- Closes the open channel between a drone's two rear rotor guards, from above and behind, so that a 12 mm finger can't reach the blades.
- Datum: aircraft's centre; y to the rear, z from rotor mid height.
- Rims: flat faces at x = ±47.6 mm, with M3 bolts at y = 165 and 300, z = 73.
- Guard walls: radius 210 mm about (±212, 212), top at z = 79. Their last M4 screws are at (±63.5, 360.5), z = ±73, on faces that look rearward and 45° in towards the centre line.
- A cover ends at y = 148; a grid closes the underside at z = -78, up to y = 318.
- Blades: radius 190.5 mm about the same centres, up to z = 51 near the tips. They reach x = ±21.5 and need air from above.
- Load: 30 N from a fingertip, without touching a blade.
- 20 a year.

One bent sheet can be roof, back and lip at once, and can tie the two guards together. I choose 1.5 mm polycarbonate, which bends rather than shatters and, being clear, keeps the blades in view. It is cut flat, bent hot over a former to 1.5 mm inside radius, and drilled in a jig.

The roof lies level with the walls' top, about 26 mm above the blades. Flanges 12 mm deep turn down at its front and sides. The side ones take the rim bolts and end 16 mm above the blades; the front one stiffens an edge that would otherwise be free.

Twenty slots, 22 x 8 mm, let air through over the blade tips and are too narrow for the finger. The back stands at y = 345, some 20 mm clear of the tips. Its 30 mm wings lie under the walls' last screws, and the lip comes forward to y = 320, 2 mm from the grid.

Sag under 30 N is to be tested.

CAD program (CadQuery, mm):

```python
"""Channel screen."""

from math import cos, radians, sin, tan
import cadquery as cq

HALF_PITCH = 212  # rotor axis from either centre line
M3_CLEAR = 3.4
M4_CLEAR = 4.5
DUCT_R = 210
DUCT_H = 158
RIM_H, RIM_T, RIM_DROP = 10, 0.8, 1  # a ring's band, and how far it lies inside the wall's edge
RIM_Z = (DUCT_H - RIM_H) / 2 - RIM_DROP  # screw rows, from mid height
REAR_STAY = -90
TANGENT = 135  # where a duct meets its neighbours
CHORD_X = 48
SCREEN_T, SCREEN_BEND, SCREEN_CORNER, SCREEN_RELIEF = 1.5, 1.5, 3, 2  # clear sheet over and behind the channel
SCREEN_FROM, SCREEN_BACK, SCREEN_LIP, SCREEN_WING = 150, 345, 320, 30  # y of its roof's front edge, its back and its lip's edge; a wing's width
SCREEN_FLANGE, SCREEN_SIDES, SCREEN_BOLTS = 12, (155, 330), (165, 300)  # depth of the roof's three flanges; y of the side ones' ends and bolts
SCREEN_VENT, SCREEN_VENT_AT, SCREEN_VENT_PITCH, SCREEN_VENT_ROWS = (22, 8), (29, 232), 14, 10  # air for the blade tips, too narrow for a 12 mm finger


def polar(r, angle):
    return r * cos(radians(angle)), r * sin(radians(angle))


GUARD_HALF = CHORD_X - RIM_T / 2  # half the gap between the rims' flat faces
SCREEN_OUTER = SCREEN_BEND + SCREEN_T
SCREEN_HALF = GUARD_HALF - SCREEN_OUTER  # the roof between its bends
WING_ANGLE = 90 - TANGENT - REAR_STAY  # a wing touches its wall at the last screws
WING_SCREW = cq.Vector(HALF_PITCH, HALF_PITCH) + cq.Vector(*polar(DUCT_R, 90 + WING_ANGLE))
WING_ROOT = cq.Vector(WING_SCREW.x - (WING_SCREW.y - SCREEN_BACK) / tan(radians(WING_ANGLE)), SCREEN_BACK)
SCREEN_HOLES = [  # a point on the face that bears, the angle from there into the sheet, and the diameter
    *[((a * GUARD_HALF, y, RIM_Z), 90 + a * 90, M3_CLEAR) for a in (-1, 1) for y in SCREEN_BOLTS],
    *[((a * WING_SCREW.x, WING_SCREW.y, b * RIM_Z), 90 + a * WING_ANGLE, M4_CLEAR) for a in (-1, 1) for b in (-1, 1)]]


def screen_section(workplane, *corners):
    """The bent sheet, which lies to the right of its outer face."""
    corners = [cq.Vector(c) for c in corners]
    ways = [(b - a).normalized() for a, b in zip(corners, corners[1:])]
    setbacks = [0, *[SCREEN_OUTER * tan(a.getAngle(b) / 2) for a, b in zip(ways, ways[1:])], 0]
    outer, inner = [], []  # ends of the flat stretches
    for i, way in enumerate(ways):
        right = cq.Vector(way.y, -way.x) * SCREEN_T
        for p in (corners[i] + way * setbacks[i], corners[i + 1] - way * setbacks[i + 1]):
            outer.append((p.x, p.y))
            inner.append((p.x + right.x, p.y + right.y))
    inner.reverse()

    section = workplane.moveTo(*outer[0]).lineTo(*outer[1])
    for i in range(2, len(outer), 2):
        section = section.tangentArcPoint(outer[i], relative=False).lineTo(*outer[i + 1])
    section = section.lineTo(*inner[0]).lineTo(*inner[1])
    for i in range(2, len(inner), 2):
        section = section.tangentArcPoint(inner[i], relative=False).lineTo(*inner[i + 1])
    return section.close()


def short(edge):
    """Whether an edge only crosses the screen's thickness."""
    return edge.Length() < SCREEN_OUTER


def screen_vents():
    return (
        cq.Workplane("XY", origin=(0, SCREEN_VENT_AT[1], DUCT_H / 2))
        .rarray(2 * SCREEN_VENT_AT[0], SCREEN_VENT_PITCH, 2, SCREEN_VENT_ROWS)
        .slot2D(*SCREEN_VENT)
        .extrude(-SCREEN_T)
    )


def screen_reliefs():
    """Beside the bends of roof and lip."""
    return (
        cq.Workplane("XZ", origin=(0, SCREEN_BACK + SCREEN_T, 0))
        .rarray(2 * SCREEN_HALF + SCREEN_RELIEF, DUCT_H, 2, 2)
        .slot2D(2 * (SCREEN_OUTER + SCREEN_RELIEF), SCREEN_RELIEF, 90)
        .extrude(SCREEN_T)
    )


def make_channel_screen():
    """Shuts the channel over and behind the rear blades. Its roof is bolted between the rims, its wings lie under the walls' last screws, and its lip reaches the grid. z = 0 is rotor mid height."""
    top, rear, tip = DUCT_H / 2, SCREEN_BACK + SCREEN_T, WING_ROOT + cq.Vector(*polar(SCREEN_WING, WING_ANGLE))
    plan = screen_section(
        cq.Workplane("XY"),
        (tip.x, tip.y), (WING_ROOT.x, WING_ROOT.y), (-WING_ROOT.x, WING_ROOT.y), (-tip.x, tip.y))
    side = screen_section(
        cq.Workplane("YZ"),
        (SCREEN_FROM, top - SCREEN_FLANGE), (SCREEN_FROM, top), (rear, top), (rear, -top), (SCREEN_LIP, -top))
    across = screen_section(
        cq.Workplane("XZ", origin=(0, SCREEN_SIDES[0], 0)),
        (-GUARD_HALF, top - SCREEN_FLANGE), (-GUARD_HALF, top), (GUARD_HALF, top), (GUARD_HALF, top - SCREEN_FLANGE))

    # back and wings
    screen = plan.extrude(top, both=True)
    screen = screen.edges().filter(lambda e: short(e) and e.Center().y > tip.y).fillet(SCREEN_CORNER)
    bends = (
        cq.Workplane("XZ", origin=(0, rear, 0))
        .pushPoints([(0, top), (0, -top)])
        .rect(2 * SCREEN_HALF, 2 * SCREEN_OUTER)
        .extrude(SCREEN_T)
    )
    screen = screen.cut(screen_reliefs()).cut(bends)

    screen = screen.union(side.extrude(SCREEN_HALF, both=True))  # front flange, roof and lip
    screen = screen.union(across.extrude(SCREEN_SIDES[0] - SCREEN_SIDES[1]))  # side flanges
    screen = screen.edges().filter(lambda e: short(e) and abs(e.Center().y - SCREEN_LIP) < 1).fillet(SCREEN_CORNER)
    screen = (
        screen.edges()
        .filter(lambda e: short(e) and abs(e.Center().z - (top - SCREEN_FLANGE)) < 1)
        .fillet(SCREEN_CORNER)
    )

    screen = screen.cut(screen_vents())
    for at, angle, d in SCREEN_HOLES:
        plane = cq.Plane(origin=at, xDir=(0, 0, 1), normal=(*polar(1, angle), 0))
        screen = screen.cut(cq.Workplane(plane).circle(d / 2).extrude(SCREEN_T))
    return screen


result = make_channel_screen()
```
